- Link between shoulder and elbow of a hanging welding robot; 60 a year, at most 50 kg.
- Two parallel axes, 760 mm apart. Distances along them are from the robot's middle plane.
- Both reducers present their output face at 118 mm. Shoulder: 140 mm diameter, twelve M10 threads on 112 mm. Elbow: 106 mm, nine M8 on 84 mm.
- The neighbouring housings, of 118 and 90 mm radius, end at 108 mm and must not rub.
- Two sleeved stop pins (M16 stud, 36 mm sleeve) point toward the middle plane from seats at 121 mm. One is 141 mm from the shoulder axis, toward the elbow. The other is 113 mm from the elbow axis, 15° off the line back to the shoulder.
- A 34 mm cable conduit is clipped to the outer side, 520 mm from the shoulder.
- Peak torque: 2,500 N·m at the shoulder, 1,000 N·m at the elbow.
- Spatter and dust.

Stiffness between the axes matters most, and 50 kg is allowed, so the link is ductile iron: more than twice as stiff as aluminium in the same outline. It is sand-cast as a closed box with 7 mm walls and milled from both sides.

- At mid length the box is about 166 mm deep in the plane of swing. Even the full 2,500 N·m there gives only about 20 MPa.
- The hubs start at 112 mm, which leaves 4 mm to the housings. Registers 6 mm deep centre the reducers, and 18 mm floors take their screws.
- Pockets of 164 and 120 mm, open to the outside, let a key reach those screws.
- The core stands on prints in two 60 mm windows, 260 and 520 mm from the shoulder. Covers close them, and the second also carries the conduit's clip.
- Both halves have 1.5° of draft from a parting plane at 152 mm.
- Thick bosses inside take the M16 stop pins. The rounded underside alone would leave the elbow's pin without about a third of its 36 mm seat: on one side that the stop loads, it curves up to 2.5 mm away. So a cast pad, 42 mm across, reaches down to 118 mm under this pin, and a 38 mm cutter sinks the seat into it to 121 mm. The 2 mm rim that stays keeps the seat whole if the casting is a millimetre out of place.

CAD program (CadQuery, mm):

```python
"""Upper arm."""

import math
import cadquery as cq

HOME = cq.Location((0, 0, 0))
FLIP = cq.Location((0, 0, 0), (180, 0, 0))


def ring(pitch_circle, count, start=0, at=HOME):
    return [at * cq.Location((0, 0, 0), (0, 0, start + 360 * k / count)) * cq.Location((pitch_circle / 2, 0, 0)) for k in range(count)]


def grid(xs, ys, z=0, turn=HOME):
    return [cq.Location((x, y, z)) * turn for x in xs for y in ys]


class Screws:
    """One pattern of screws. A place is under the head, z pointing out; grip is what the screw passes before its thread."""

    def __init__(self, size, length, grip, places):
        self.size, self.length, self.grip, self.places = size, length, grip, places


class Metric:
    def __init__(self, pitch, hole):
        self.pitch, self.hole = pitch, hole


METRIC = {4: Metric(0.7, 4.5), 5: Metric(0.8, 5.5), 6: Metric(1, 6.6), 8: Metric(1.25, 9), 10: Metric(1.5, 11), 16: Metric(2, 17.5)}
LEAD_IN = 0.5
DRAFT = 1.5
UPPER_LENGTH = 760
UPPER_END = cq.Location((UPPER_LENGTH, 0, 0))
SEAM, SEAM_GAP, OUTPUT_FACE = 108, 4, 118


class Cycloid:
    def __init__(self, output_d, drum_r, hub_top, pocket_d):
        self.output_d, self.drum_r, self.hub_top, self.pocket_d = output_d, drum_r, hub_top, pocket_d


J2_SIZE = Cycloid(140, 118, 185, 164)
J3_SIZE = Cycloid(106, 90, 178, 120)
HUB_FLOOR, HUB_PIP_D, CAP_T, CAP_LAND = 136, 30, 3, 12
UPPER_MID, UPPER_WALL = 152, 7
UPPER_ROWS = [(10, -113, 113, 116, 180, 4), (110, -116, 88, 118, 192, 4), (250, -110, 66, 121, 206, 4.5), (450, -102, 60, 123, 210, 4.5),
              (630, -94, 62, 120, 196, 4), (750, -85, 82, 116, 174, 4)]
UPPER_WINDOWS, UPPER_WINDOW_D, UPPER_PAD_Z = grid((260, 520), (-22,)), 60, 214
STOP_PIN_D = 36
STOP_PIN_STUD = 16
STOP_PIN_THREAD = 20
STOP_PIN_SEAT = 121
J2_STOP_R = 141
J3_STOP_R = 113
J3_STOP_ANGLE = 165
ARM_STOP_PINS = [cq.Location((J2_STOP_R, 0, STOP_PIN_SEAT)) * FLIP,
                 UPPER_END * cq.Location((0, 0, 0), (0, 0, J3_STOP_ANGLE)) * cq.Location((J3_STOP_R, 0, STOP_PIN_SEAT)) * FLIP]


def radial(r, z, angle=0, at=HOME):
    return at * cq.Location((0, 0, 0), (0, 0, angle)) * cq.Location((r, 0, z), (0, 90, 0))


MARK_D, MARK_DEPTH = 3.5, 3
ZERO_MARKS = [radial(J2_SIZE.drum_r, 124, -90), radial(J3_SIZE.drum_r, 124, 70, UPPER_END)]
J2_OUTPUT_SCREWS = Screws(10, 35, HUB_FLOOR - OUTPUT_FACE, ring(112, 12, 0, cq.Location((0, 0, HUB_FLOOR))))
J3_OUTPUT_SCREWS = Screws(8, 30, HUB_FLOOR - OUTPUT_FACE, ring(84, 9, 0, UPPER_END * cq.Location((0, 0, HUB_FLOOR))))
J2_CAP_SCREWS = Screws(4, 10, CAP_T, ring(J2_SIZE.pocket_d + CAP_LAND, 4, 45, cq.Location((0, 0, J2_SIZE.hub_top - 1))))
J3_CAP_SCREWS = Screws(4, 10, CAP_T, ring(J3_SIZE.pocket_d + CAP_LAND, 4, 45, UPPER_END * cq.Location((0, 0, J3_SIZE.hub_top - 1))))
CORE_COVERS = [window * cq.Location((0, 0, UPPER_PAD_Z)) for window in UPPER_WINDOWS]
CLIP_SCREWS = Screws(5, 16, CAP_T + 5, [CORE_COVERS[1] * p for p in grid([0], (-37, 37), CAP_T + 5)])
CORE_COVER_SCREWS = Screws(5, 10, CAP_T, [CORE_COVERS[0] * p for p in grid([0], (-37, 37), CAP_T)])


def placed(tool, places):
    """Copies of a solid, one at each place."""
    return cq.Workplane("XY").newObject([tool.val().moved(place) for place in places])


def cylinder(d, z0, z1):
    return cq.Workplane("XY").workplane(offset=z0).circle(d / 2).extrude(z1 - z0)


def spun(profile):
    """A solid about z from (radius, z) corners."""
    return cq.Workplane("XZ").polyline(profile).close().revolve(360, (0, 0, 0), (0, 1, 0))


def seat(d, depth):
    """A bore from the face z = 0 down, with its lead-in."""
    return spun([(0, 0), (d / 2 + LEAD_IN, 0), (d / 2, -LEAD_IN), (d / 2, -depth), (0, -depth)])


def drilled(d, depth):
    return spun([(0, 0), (d / 2, 0), (d / 2, -depth), (0, -depth - 0.3 * d)])


def tap_drill(size):
    return round(size - METRIC[size].pitch, 1)


def tap(size, depth):
    """A blind thread from the face z = 0 down, drilled two pitches deeper."""
    core, drill = tap_drill(size) / 2, depth + 2 * METRIC[size].pitch
    return spun([(0, 0), (size / 2, 0), (size / 2, -depth), (core, -depth), (core, -drill), (0, -drill - 0.6 * core)])


def thread_depth(screws):
    return math.ceil(screws.length - screws.grip + 1.5 * METRIC[screws.size].pitch)


def tapped(screws):
    """The threads that these screws go into."""
    mouths = [p * cq.Location((0, 0, -screws.grip)) for p in screws.places]
    return placed(tap(screws.size, thread_depth(screws)), mouths)


def clearance(screws):
    """The holes that these screws pass."""
    return placed(cylinder(METRIC[screws.size].hole, -screws.grip, 0), screws.places)


def section(x, y0, y1, z0, z1, n, mid):
    """The outline across a link at x, widest at height mid, from where both halves lean in by the draft. n: 2 an ellipse, 6 nearly square."""
    y, half, edges = (y0 + y1) / 2, (y1 - y0) / 2, []
    for high in (z1 - mid, z0 - mid):
        lean = math.tan(math.radians(DRAFT)) * abs(high)
        turns = [k * math.pi / 400 for k in range(401)]
        rise = [abs(math.sin(t)) ** (2 / n) if 0 < k < 400 else 0 for k, t in enumerate(turns)]
        fine = [cq.Vector(x, y + (half - lean * r) * math.copysign(abs(math.cos(t)) ** (2 / n), math.cos(t)), mid + high * r) for t, r in zip(turns, rise)]
        run = [0]
        for a, b in zip(fine, fine[1:]):
            run.append(run[-1] + (b - a).Length)
        points = [fine[0]]
        for k in range(1, 12):
            s = run[-1] * k / 12
            i = sum(r <= s for r in run) - 1
            points.append(fine[i] + (fine[i + 1] - fine[i]) * ((s - run[i]) / (run[i + 1] - run[i])))
        points.append(fine[-1])
        ways = [cq.Vector(0, -lean, way * high).normalized() * (run[-1] / 12) for way in (1, -1)]
        edges.append(cq.Edge.makeSpline(points, tangents=ways, parameters=list(range(13)), scale=False))
    return cq.Wire.assembleEdges(edges)


def even(rows, count=13):
    """Rows at even steps, on curves that pass through the given ones and never overshoot them."""
    steps = [b[0] - a[0] for a, b in zip(rows, rows[1:])]
    rates = [[(v - u) / h for u, v in zip(a, b)] for a, b, h in zip(rows, rows[1:], steps)]
    slopes = [rates[0], *([2 * p * q / (p + q) if p * q > 0 else 0 for p, q in zip(a, b)] for a, b in zip(rates, rates[1:])), rates[-1]]
    out = []
    for i in range(count):
        s, k = i * sum(steps) / (count - 1), 0
        while k < len(steps) - 1 and s > steps[k]:
            s, k = s - steps[k], k + 1
        t, h = s / steps[k], steps[k]
        out.append([(1 + 2 * t) * (1 - t) ** 2 * a + t * (1 - t) ** 2 * h * p + t * t * (3 - 2 * t) * b + t * t * (t - 1) * h * q
                    for a, b, p, q in zip(rows[k], rows[k + 1], slopes[k], slopes[k + 1])])
    return out


def body(rows, mid, wall=0):
    """A smooth solid along x through the rows; with wall, the room inside it."""
    rows = even(rows)
    near = [(rows[max(k - 1, 0)], rows[min(k + 1, len(rows) - 1)]) for k in range(len(rows))]
    rows = [(r[0], *(r[i] + wall * math.hypot(1, (b[i] - a[i]) / (b[0] - a[0])) * (1 if i % 2 else -1) for i in range(1, 5)), r[5]) for r, (a, b) in zip(rows, near)]
    return cq.Workplane(obj=cq.Solid.makeLoft([section(*r, mid) for r in rows]))


HUBS = ((J2_SIZE, HOME), (J3_SIZE, UPPER_END))
UPPER_EYES = grid([490], (28, -10), UPPER_ROWS[3][3] - 2, FLIP)


def upper_arm_skin():
    face = SEAM + SEAM_GAP
    skin = body(UPPER_ROWS, UPPER_MID)
    for size, at in HUBS:
        r = size.drum_r
        hub = spun([(0, face), (r, face), (r + 1.2, UPPER_MID), (r, size.hub_top), (0, size.hub_top)]).edges("%CIRCLE and >Z").fillet(14)
        hollow = spun([(0, face), (20, face), (18, face + 12), (0, face + 12)]).edges("%CIRCLE and >Z").fillet(3)
        skin = skin.union(placed(hub, [at]), clean=False).cut(placed(hollow, [at]), clean=False)
    pad = spun([(0, 180), (50, 180), (47, UPPER_PAD_Z), (0, UPPER_PAD_Z)])
    skin = skin.union(placed(pad, UPPER_WINDOWS), clean=False)
    # the elbow pin's seat is milled into this pad, as the underside curves away from it
    pin_pad = spun([(0, -9), (21.3, -9), (21, 3), (0, 3)])
    return skin.union(placed(pin_pad, ARM_STOP_PINS[1:]), clean=False)


def upper_arm_room():
    room = body(UPPER_ROWS, UPPER_MID, UPPER_WALL)
    for size, at in HUBS:
        room = room.cut(placed(cylinder(2 * size.drum_r - 16, 0, 300), [at]), clean=False)
    pin_boss = (
        cq.Workplane("XY")
        .workplane(offset=-STOP_PIN_THREAD - 16)
        .center((22 - 45) / 2, 0)
        .rect(45 + 22, 44)
        .extrude(STOP_PIN_THREAD + 18)
        .edges("|Z")
        .fillet(15)
    )
    window = spun([(0, 170), (UPPER_WINDOW_D / 2 + 1, 170), (UPPER_WINDOW_D / 2 - 1, UPPER_PAD_Z + 35), (0, UPPER_PAD_Z + 35)])
    return (
        room.cut(placed(cylinder(92, UPPER_PAD_Z - 18, 300), UPPER_WINDOWS), clean=False)
        .cut(placed(cylinder(26, -24, 0), UPPER_EYES), clean=False)
        .cut(placed(pin_boss, ARM_STOP_PINS), clean=False)
        .union(placed(window, UPPER_WINDOWS), clean=False)
    )


def make_upper_arm():
    arm = upper_arm_skin().cut(upper_arm_room(), clean=False)
    for size, at in HUBS:
        output_seat = seat(size.output_d, OUTPUT_FACE - SEAM - SEAM_GAP)
        pocket = spun([(0, 250), (0, HUB_FLOOR + 3), (HUB_PIP_D / 2, HUB_FLOOR + 3), (HUB_PIP_D / 2, HUB_FLOOR),
                       (size.pocket_d / 2, HUB_FLOOR), (size.pocket_d / 2, 250)])
        arm = (
            arm.cut(placed(output_seat, [at * cq.Location((0, 0, SEAM + SEAM_GAP)) * FLIP]), clean=False)
            .cut(placed(pocket, [at]), clean=False)
            .cut(placed(cylinder(METRIC[6].hole, SEAM, 250), [at]), clean=False)  # holds it on the mill
            .cut(placed(cylinder(size.pocket_d + 2 * CAP_LAND + 1, size.hub_top - 1 - CAP_T, 250), [at]), clean=False)
        )
    for screws in (J2_OUTPUT_SCREWS, J3_OUTPUT_SCREWS):
        arm = arm.cut(clearance(screws), clean=False)
    for screws in (J2_CAP_SCREWS, J3_CAP_SCREWS, CORE_COVER_SCREWS, CLIP_SCREWS):
        arm = arm.cut(tapped(screws), clean=False)
    return (
        arm.cut(placed(tap(10, 15), UPPER_EYES), clean=False)
        .cut(placed(cylinder(STOP_PIN_D + 2, 0, 10), ARM_STOP_PINS), clean=False)
        .cut(placed(tap(STOP_PIN_STUD, STOP_PIN_THREAD + 3), ARM_STOP_PINS), clean=False)
        .cut(placed(drilled(MARK_D, MARK_DEPTH + 3), [at * cq.Location((0, 0, 3)) for at in ZERO_MARKS]), clean=False)
    )


result = make_upper_arm()
```
